Four of these parts carry a submarine's propeller motor behind the plate that closes its tail; eight are needed a year.
- The plate's rear face and the motor's front face are parallel and 224 mm apart.
- Both have 11 mm holes for M10 screws at a radius of 135 mm: top, bottom and each side.
- Peak motor torque is 300 N m, in either direction. Thrust is about 1.3 kN.
- Motor, propeller and the stern cone, which is screwed to the motor alone, together weigh about 120 kg and hang behind the plate in a 2 g crane lift. Their centre of gravity lies about 250 mm behind the motor's front face. The cone comes up full of sea water, about 80 kg more, centred near that face.
- Fin drives on either side come within 35 mm of each part's axis.
- Oil compensators stand on the plate outside the top part, the bottom part and one side part, and come within 33 mm of their axes.
- The space between is flooded with sea water, and cables and hoses pass through it.

Separate posts leave the space open for cables, hoses and fin drives, where a tube would shut it in. Each is a length of 30 mm round 6061-T6 bar, sawn a little long and faced square in a lathe to 224 mm, with an M10 thread 25 mm deep in each end.

The crane lift bends the posts most, torque about half as much. 300 N m at 135 mm radius is 556 N on each of four. Held square at both ends, a post then sees 556 x 112 = 62 N m, or 23 MPa. Weight and water, 200 kg at 2 g, put about 980 N of side load on each, which gives 110 N m, or 41 MPa. As they hang behind the posts, they also pull the top post and push the bottom one with about 3.8 kN, another 5 MPa. So the bar stays far below yield and mainly gives stiffness.

The end faces also give the screws a broad shoulder to clamp against. To the fin drives 20 mm remain, and to the compensators 18 mm. All four must be faced to one length, or the motor sits askew.

The part in CadQuery (millimetres):

```python
"""Thruster post."""

import cadquery as cq

FLANGE_Y = 6056
PLATE = 20
THRUSTER_Y = 6300
THRUSTER_POST_D = 30
THREAD = {3: (0.5, 3.4, 5.5), 4: (0.7, 4.5, 7), 5: (0.8, 5.5, 8.5), 6: (1, 6.6, 10), 8: (1.25, 9, 13), 10: (1.5, 11, 16), 12: (1.75, 13.5, 18), 16: (2, 17.5, 24), 24: (3, 26, 36)}


def cutter(*wall):
    """A hole's room, from the (radius, z) points of its wall; its mouth is on z = 0."""
    return cq.Workplane("XZ").polyline([(0, 1), *wall]).close().revolve(360, (0, 0, 0), (0, 1, 0))


def tapped(m, depth):
    """A blind thread, drilled three pitches deeper."""
    core, end = (m - THREAD[m][0]) / 2, depth + 3 * THREAD[m][0]
    return cutter((m / 2, 1), (m / 2, -depth), (core, -depth), (core, -end), (0, -end - 0.6 * core))


d = THRUSTER_POST_D
length = THRUSTER_Y - FLANGE_Y - PLATE
m = 10

thread = tapped(m, 2.5 * m)
result = (
    cq.Workplane("XY")
    .circle(d / 2)
    .extrude(length)
    .cut(thread.translate((0, 0, length)))
    .cut(thread.rotate((0, 0, 0), (1, 0, 0), 180))
)
```
